- One of these at each end keeps a robot's battery on its cover plate.
- Datum: the battery's end, mid-width, at the plate's top; y points away from the battery.
- Battery: 67 mm wide, 111 long, 19.5 high, 300 g, wrapped in thin film. Its cells lie across it, so its ends are half-round from top to underside; the edges of its two long sides are rounded to 2 mm. Its underside is 4 mm above the plate, on foam that pushes it up.
- Two leads leave one end at x = ±30 mm.
- M3 screws come up through the plate at x = ±11, y = 8.5.
- The whole unit passes an opening 73 mm wide that ends at y = 15.
- Knocks and tilting in any direction, in dry rooms.
- 1,200 a year.

The clip has to stop the battery upward, endways and sideways, and the foam does the rest. I fold it from 1.5 mm aluminium: a top plate over the battery, a leg down its end, a foot on the cover and two side stops.

The top plate's underside is 4 + 19.5 = 23.5 mm above the cover, so it holds the foam squeezed. It reaches 22 mm over the battery and widens from 36 mm at the leg to the full width. The 36 mm leg leaves the leads at ±30 free.

The side stops drop 11 mm, with 0.5 mm of play at sides and end so that the film isn't pinched. Outside they measure 71 mm, and the foot ends at y = 14, so the unit passes its opening with 1 mm to spare.

The foot has 4.2 mm holes for M3 clinch nuts, since 1.5 mm is too thin to tap. The free corners of the foot and side stops are rounded.

The model, in FreeCAD:

```python
"""Battery clip."""

import math

import FreeCAD as App
import Part
from FreeCAD import Vector

THIN = 1.5
CORNER = 1.5  # radius of free corners
CLINCH_HOLE = 4.2  # self-clinching nut M3
PACK_W = 67
PACK_H = 19.5
PAD_SQUEEZED = 4
PACK_PLAY, CLIP_REACH, CLIP_W, CLIP_FOOT, CLIP_SIDE, CLIP_SIDE_W = 0.5, 22, 36, 14, 11, 14
CLIP_SCREWS = [(x, 8.5) for x in (11, -11)]  # from the pack's end


def outline(*corners):
    """The face of a polygon; a square corner given as (x, y, z, radius) is rounded."""
    points = [Vector(*c[:3]) for c in corners]
    bends = []
    for i, c in enumerate(corners):
        p = points[i]
        if len(c) == 4:
            r = c[3]
            u = (points[i - 1] - p).normalize()
            v = (points[(i + 1) % len(points)] - p).normalize()
            bends.append((p + u * r, p + (u + v) * (r * (1 - math.sqrt(0.5))), p + v * r))
        else:
            bends.append((p,))
    edges = []
    for i, bend in enumerate(bends):
        edges.append(Part.LineSegment(bends[i - 1][-1], bend[0]).toShape())
        if len(bend) == 3:
            edges.append(Part.Arc(*bend).toShape())
    return Part.Face(Part.Wire(edges))


height = PAD_SQUEEZED + PACK_H + THIN
under = height - THIN
end, flat = PACK_PLAY - THIN, PACK_W / 2 + PACK_PLAY - THIN
inner, outer = flat + THIN, flat + 2 * THIN
side_y = CLIP_SIDE_W - CLIP_REACH
stop_z = height - CLIP_SIDE

# top strip with the stop folded down at each side
stops = outline(
    (-outer, -CLIP_REACH, stop_z),
    (-outer, -CLIP_REACH, height, 2 * THIN),
    (outer, -CLIP_REACH, height, 2 * THIN),
    (outer, -CLIP_REACH, stop_z),
    (inner, -CLIP_REACH, stop_z),
    (inner, -CLIP_REACH, under, THIN),
    (-inner, -CLIP_REACH, under, THIN),
    (-inner, -CLIP_REACH, stop_z),
).extrude(Vector(0, CLIP_SIDE_W, 0))
stops = stops.makeFillet(CORNER, [e for e in stops.Edges if abs(e.Length - THIN) < 1e-6])

# top panel, narrowing towards the leg
top = outline(
    (flat, side_y, under),
    (CLIP_W / 2, end, under),
    (-CLIP_W / 2, end, under),
    (-flat, side_y, under),
).extrude(Vector(0, 0, THIN))

# leg and foot
leg = outline(
    (-CLIP_W / 2, side_y, height),
    (-CLIP_W / 2, PACK_PLAY + THIN, height, 2 * THIN),
    (-CLIP_W / 2, PACK_PLAY + THIN, THIN, THIN),
    (-CLIP_W / 2, CLIP_FOOT, THIN),
    (-CLIP_W / 2, CLIP_FOOT, 0),
    (-CLIP_W / 2, PACK_PLAY, 0, 2 * THIN),
    (-CLIP_W / 2, PACK_PLAY, under, THIN),
    (-CLIP_W / 2, side_y, under),
).extrude(Vector(CLIP_W, 0, 0))
leg = leg.makeFillet(
    CORNER,
    [e for e in leg.Edges if abs(e.Length - THIN) < 1e-6 and abs(e.CenterOfMass.y - CLIP_FOOT) < 1e-6],
)
for x, y in CLIP_SCREWS:
    leg = leg.cut(Part.makeCylinder(CLINCH_HOLE / 2, 3 * THIN, Vector(x, y, -THIN)))

result = top.multiFuse([stops, leg]).removeSplitter()
Part.show(result)
```
